Three of these bear on a turned band of a heavy shaft in a lathe and hold it on centre.

Requirements, with widths from the roller's middle:
- The mechanism holds the axle 90 mm from the shaft's surface.
- The fork is 125 mm wide inside.
- Two taper roller bearings, 60 x 110 x 29.75 mm, sit back to back from 13.75 mm outward on each side. Their outer rings turn with this part.
- Outside each bearing a 90 x 110 x 12 mm shaft seal must fit in the same bore.
- Load: up to 92 kN on an 800 mm shaft, 84 kN on a 350 mm one.
- Surface speed 600 m/min, with coolant and fine chips about.
- Any run-out shows up on the workpiece.
- 30 a year.

The axle's distance from the shaft sets the diameter: 180 mm. A width of 115 mm leaves 5 mm to the fork on each side, and 2 mm chamfers leave 111 mm of tread. With 84 kN on a 350 mm shaft the line load is 757 N/mm, a contact pressure of about 680 MPa. That calls for a hard surface, so I use 100Cr6 bearing steel, turned from hollow bar and induction-hardened to 60 HRC.

The bearing seats are 109.96 mm, tight on the outer rings because these turn under a load that stands still. A 98 mm shoulder, 27.5 mm wide, sets the rings apart. The bore keeps its size out to the ends, so the seals press into it too, over a 1.5 mm lead-in. The wall over the bearings is 35 mm.

Tread and both seats are ground in one holding, so they run true to each other.

The model, in CadQuery:

```python
"""Roller."""

import cadquery as cq

ROLLER_D = 180
ROLLER_W = 115
FORK = 125
LEAD = 1.5
ROLLER_BEVEL = 2
TIGHT = 0.04
SHOULDER_D = 98
SIDE_RING_T = 19
TAPER_OD = 110
TAPER_T = 29.75


def both_halves(corners):
    return corners + [(x, -y) for x, y in reversed(corners)]


CUP_Z = FORK / 2 - SIDE_RING_T - TAPER_T
ROLLER_INSIDE = both_halves([
    (TAPER_OD / 2 + 0.5, -ROLLER_W / 2),
    ((TAPER_OD - TIGHT) / 2, LEAD - ROLLER_W / 2),
    ((TAPER_OD - TIGHT) / 2, -CUP_Z),
    (SHOULDER_D / 2, -CUP_Z),
])


def revolved(*section):
    return cq.Workplane("XZ").polyline(section).close().revolve(360, (0, 0), (0, 1))


roller = (
    cq.Workplane("XY")
    .circle(ROLLER_D / 2)
    .extrude(ROLLER_W / 2, both=True)
    .edges("%CIRCLE")
    .chamfer(ROLLER_BEVEL)
    .cut(revolved((0, -ROLLER_W / 2), *ROLLER_INSIDE, (0, ROLLER_W / 2)))
)

result = roller
```
